In a robot's camera head, one servo tilts and a second, riding on it, pans. This part joins them. Datum: the tilt axis is x, up is z, front −y, mm.
- The tilt servo's round horn has its face at x = 14 and 2.1 mm holes on an 8.5 mm radius, 45 degrees apart. Its centre screw, head 5 mm across, goes in last from this part's side.
- The pan servo stands upright at z = 12. Its case covers x ±10 and y −30 to 10, and four M2 screws enter from below at (±7, −27 and 7).
- The load is the pan servo and camera, about 0.14 kg, swung through 90 degrees, from 30 down to 60 up.
- The robot's flat deck lies 12 mm below the tilt axis.
- It's in plain view above polished copper walls.
- 30 a year.

One fold joins an upright horn to a level servo, so this is an angle of 2 mm copper, polished to match the walls. The load is small; looks and fit decide.

The skirt covers only the upper half of the horn. It stops 3.2 mm above the axis, 0.7 mm clear of the centre screw's head, so that screw can still go in last. Two M2 screws hold it through the horn holes at 45 degrees. The skirt's lower front corner is cut off by 3 mm: at 30 degrees down it would otherwise go 0.7 mm into the deck, and now it clears by 0.8 mm.

The top is 25 by 43 mm. With a 2 mm inside radius, the outside of the bend begins at x = 10, just where the servo's case ends, so the servo sits flat.

The horn holes come within 1 mm of the bend and would be pulled oval by folding. All six 2.2 mm holes are therefore drilled afterwards, which also keeps the servo square to the horn.

The part in FreeCAD (millimetres):

```python
"""Shelf. The tilt axis is x; the skirt lies on the upper half of the horn."""

import math
import FreeCAD as App
import Part
from FreeCAD import Vector

SIDES = (-1, 1)
SHEET = 2  # half-hard copper
SERVO_SHAFT = 10
CASE_SCREWS = [(s * 7, -SERVO_SHAFT + e * 17) for s in SIDES for e in SIDES]
HORN_HOLE_R = 8.5
HORN_HOLES = 8
HORN_SCREWS = [(HORN_HOLE_R * math.cos(a), HORN_HOLE_R * math.sin(a)) for a in (2 * math.pi * (k + 1) / HORN_HOLES for k in range(HORN_HOLES))]
TILT_X = 14
SHELF_H, SHELF_FRONT, SHELF_BACK, SHELF_EDGE, SHELF_SKIRT, SHELF_HOLE = 12, -31, 12, -11, 3.2, 2.2
PAN_AHEAD = 20

SHELF_SCREWS = [(s * HORN_SCREWS[0][0], HORN_SCREWS[0][1]) for s in SIDES]
SHELF_HOLES = [(-x, -PAN_AHEAD - y) for x, y in CASE_SCREWS]

# Section of the bent strip, with both arcs of the bend about one centre
bend = Vector(TILT_X - 2 * SHEET, SHELF_BACK, SHELF_H - 2 * SHEET)
middle = Vector(math.sqrt(0.5), 0, math.sqrt(0.5))
top_edge = Vector(SHELF_EDGE, SHELF_BACK, SHELF_H)
top_bend = bend + Vector(0, 0, 2 * SHEET)
outer_bend = bend + Vector(2 * SHEET, 0, 0)
outer_skirt = Vector(TILT_X, SHELF_BACK, SHELF_SKIRT)
inner_skirt = Vector(TILT_X - SHEET, SHELF_BACK, SHELF_SKIRT)
inner_bend = bend + Vector(SHEET, 0, 0)
under_bend = bend + Vector(0, 0, SHEET)
under_edge = Vector(SHELF_EDGE, SHELF_BACK, SHELF_H - SHEET)
section = Part.Wire([
    Part.LineSegment(top_edge, top_bend).toShape(),
    Part.Arc(top_bend, bend + middle * (2 * SHEET), outer_bend).toShape(),
    Part.LineSegment(outer_bend, outer_skirt).toShape(),
    Part.LineSegment(outer_skirt, inner_skirt).toShape(),
    Part.LineSegment(inner_skirt, inner_bend).toShape(),
    Part.Arc(inner_bend, bend + middle * SHEET, under_bend).toShape(),
    Part.LineSegment(under_bend, under_edge).toShape(),
    Part.LineSegment(under_edge, top_edge).toShape(),
])
shelf = Part.Face(section).extrude(Vector(0, SHELF_FRONT - SHELF_BACK, 0))

for y, z in SHELF_SCREWS:
    shelf = shelf.cut(Part.makeCylinder(SHELF_HOLE / 2, SHEET, Vector(TILT_X - SHEET, y, z), Vector(1, 0, 0)))

corners = [e for e in shelf.Edges
           if abs(e.CenterOfMass.x - SHELF_EDGE) < 1e-3 and abs(e.Length - SHEET) < 1e-3]
shelf = shelf.makeFillet(1.5, corners)

skirt_corner = [e for e in shelf.Edges
                if abs(e.CenterOfMass.y - SHELF_FRONT) < 1e-3 and abs(e.CenterOfMass.z - SHELF_SKIRT) < 1e-3]
shelf = shelf.makeChamfer(3, skirt_corner)

for x, y in SHELF_HOLES:
    shelf = shelf.cut(Part.makeCylinder(SHELF_HOLE / 2, SHEET, Vector(x, y, SHELF_H - SHEET)))

result = shelf
Part.show(result)
```
